A cleaning roller ends in a 10 mm journal that turns in two sealed ball bearings, 10 × 19 × 5 mm, with a 2 mm spacer between their inner rings. Design the part that holds these bearings on a 2 mm steel sheet. The inner rings are pressed onto the journal from both sides of your part, and no press force may pass through the balls. The sheet has a 23.2 mm hole and three M3 threads on a 34 mm circle. Inside, a 22 mm collar of the journal runs 0.5 mm from the sheet. Outside, a belt pulley begins 11 mm from the sheet's outer face, and its belt pulls with up to 165 N at 16.5 mm. Water and grit are about. Make 1,200 a year.

The bearings must line up with each other and with the sheet's hole, so the part is turned. The pilot, the rim and the inner seat come from one chucking, and the outer seat is turned from the rim. It is aluminium 6061, anodised against the wet.

The housing is 12 mm long. Its 23 mm pilot fills the sheet and ends flush inside, and its 26 mm boss stands 10 mm out, 1 mm short of the pulley. That puts the bearings' centres 7 mm apart, so the belt loads the outer one with 165 × 16 / 7 = 377 N.

Both seats are 19.02 mm, so the outer rings slide in and are bonded where they settle. No press force then crosses the balls. The web between the seats is 1.9 mm against the 2 mm spacer, so it can't clamp the rings. Its 16.5 mm eye clears the spacer.

The 42 mm flange is 4.5 mm thick, with three 3.4 mm holes.

The part in OpenSCAD (millimetres):

```openscad
// Bearing housing.

$fn = 96;
eps = 0.01;

CLEAR_M3 = 3.4;
SHEET = 2;
BEARING = [10, 19, 5];
PILOT_D = 23;
HOUSING_D = 42;
HOUSING_T = 10;
HOUSING_FLANGE = 4.5;
HOUSING_BOSS = 26;
HOUSING_CIRCLE = 34;
HOUSING_EYE = 16.5;

// A hole down -z, as a screw's shank goes.
module drill(d, depth = 12) {
    translate([0, 0, -depth])
        cylinder(d = d, h = depth + eps);
}

// A solid of revolution about z from [radius, z] points.
module turn(profile) {
    rotate_extrude()
        polygon(profile);
}

SEAT_R = BEARING[1] / 2 + 0.01;
BEARING_SEATS = [-SHEET, HOUSING_T - BEARING[2]];
WEB_PLAY = 0.1;
SPACER_Z = BEARING_SEATS[0] + BEARING[2];
WEB = [SPACER_Z + WEB_PLAY / 2, BEARING_SEATS[1] - WEB_PLAY / 2];
HOUSING_PROFILE = [
    [SEAT_R + 0.4, -SHEET],
    [PILOT_D / 2 - 0.4, -SHEET],
    [PILOT_D / 2, 0.4 - SHEET],
    [PILOT_D / 2, 0],
    [HOUSING_D / 2, 0],
    [HOUSING_D / 2, HOUSING_FLANGE],
    [HOUSING_BOSS / 2, HOUSING_FLANGE],
    [HOUSING_BOSS / 2, HOUSING_T - 0.5],
    [HOUSING_BOSS / 2 - 0.5, HOUSING_T],
    [SEAT_R + 0.4, HOUSING_T],
    [SEAT_R, HOUSING_T - 0.4],
    [SEAT_R, WEB[1]],
    [HOUSING_EYE / 2, WEB[1]],
    [HOUSING_EYE / 2, WEB[0]],
    [SEAT_R, WEB[0]],
    [SEAT_R, 0.4 - SHEET]
];

difference() {
    turn(HOUSING_PROFILE);
    for (k = [0 : 2])
        rotate([0, 0, 90 + 360 * k / 3])
            translate([HOUSING_CIRCLE / 2, 0, HOUSING_FLANGE])
                drill(CLEAR_M3);
}
```
